- When a clinician pushes a 65 g finger module into a prosthetic palm, something must catch it and pull it home until a locking screw is tightened.
- Datum: the knuckle axis; z along the finger, y to the back of the hand.
- Module: front face at y -3, with a groove across it 0.8 mm deep, from z -18 to -14.5. Its foot, at z -26, squeezes a foam seal from 1.5 to 1 mm and presses on eight spring pins; both push it out.
- Locking screw: its cone lies 0.3 mm lower than its seat in the module, and so draws the module down.
- Palm: a slot for the part's foot from z -29.5 to -27, y -4.45 to -3.65, 8.5 mm wide; above it a pocket from y -5 back to the module, up to z -12.
- It goes in from the socket's open side and is glued.
- Pushing in and pulling out are done by hand, with some 10 N from this part.
- Damp and sweat. 400 a year.

The catch has to spring by about 0.7 mm inside a pocket 2 mm deep, which calls for a thin leaf. A strip of 301 spring stainless, 0.4 mm thick and 8 mm wide, is laser cut and bent three times over a mandrel.

From its foot the leaf rises with a 5 degree lean toward the module, then turns in at 45 degrees. That flank meets the groove's lower edge, so a module that stands too high bends the leaf and is drawn down. On its seat the module only touches the flank and the pull ends, so the leaf alone doesn't bring it fully home: the locking screw must draw it the last few tenths against seal and pins. Past the crest the tip leans back by 33 degrees, as a ramp for the module coming in.

The crest is 10.4 mm above the slot. Bent aside by 0.71 mm, the leaf gives 3EI/L³ × 0.71, about 16 N sideways, and about 770 MPa at the root, which hard-rolled 301 bears. The bends have a 1.2 mm inside radius, three times the thickness, and run across the strip's grain so that they don't crack.

Along the finger, the leaf's hold sets the thickness. It peaks where the groove's edge has bent the leaf by 0.44 mm and meets it at 34 degrees: with friction of 0.2, 22 N/mm × 0.44 mm × tan(34° + 11°) is about 10 N, as asked for, and pushing in takes about as much. A 0.3 mm strip would give only about 4 N there, some 6 N short.

The model, in CadQuery:

```python
"""Module clip."""

import math
import cadquery as cq

HOUSING_FRONT = -3
HOUSING_BOTTOM = -26
BAND_Z = -16.25
BAND_W = 3.5
GASKET_SQUEEZED = 1
CLIP_T = 0.4  # holds the module with 10 N; 0.3 would give only 4 N
CLIP_W = 8
CLIP_FOOT = 2.5
CLIP_BEND_R = 1.2
CLIP_Y = -4.2
CLIP_LEANS, CLIP_FLANKS = (5, 45, -33), (1.95, 2.4)  # of leg, holding flank and lead-in; the flank bears on the lower edge of the module's groove and draws the module in
SOCKET_FLOOR = HOUSING_BOTTOM - GASKET_SQUEEZED


def polar(radius, angle):
    return radius * math.cos(math.radians(angle)), radius * math.sin(math.radians(angle))


def clip_line():
    """The clip's middle line (y, z) from the knuckle axis: foot, root, knee, crest in the module's groove, tip."""
    root, (leg_y, leg_z), (flank_y, flank_z) = SOCKET_FLOOR + 0.5, *(polar(1, 90 - lean) for lean in CLIP_LEANS[:2])
    leg = ((BAND_Z - BAND_W / 2 - root) * flank_y - (HOUSING_FRONT - CLIP_Y) * flank_z + CLIP_T / 2) / (leg_z * flank_y - leg_y * flank_z)
    points = [(CLIP_Y, SOCKET_FLOOR - CLIP_FOOT), (CLIP_Y, root)]
    for length, lean in zip((leg, *CLIP_FLANKS), CLIP_LEANS):
        points.append(tuple(a + b for a, b in zip(points[-1], polar(length, 90 - lean))))
    return points, CLIP_BEND_R + CLIP_T / 2


def make_module_clip():
    points, radius = clip_line()
    path = cq.Wire.makePolygon([cq.Vector(0, y, z) for y, z in points]).fillet(radius)
    return cq.Workplane("XY", origin=(0, *points[0])).rect(CLIP_W, CLIP_T).sweep(path)


result = make_module_clip()
```
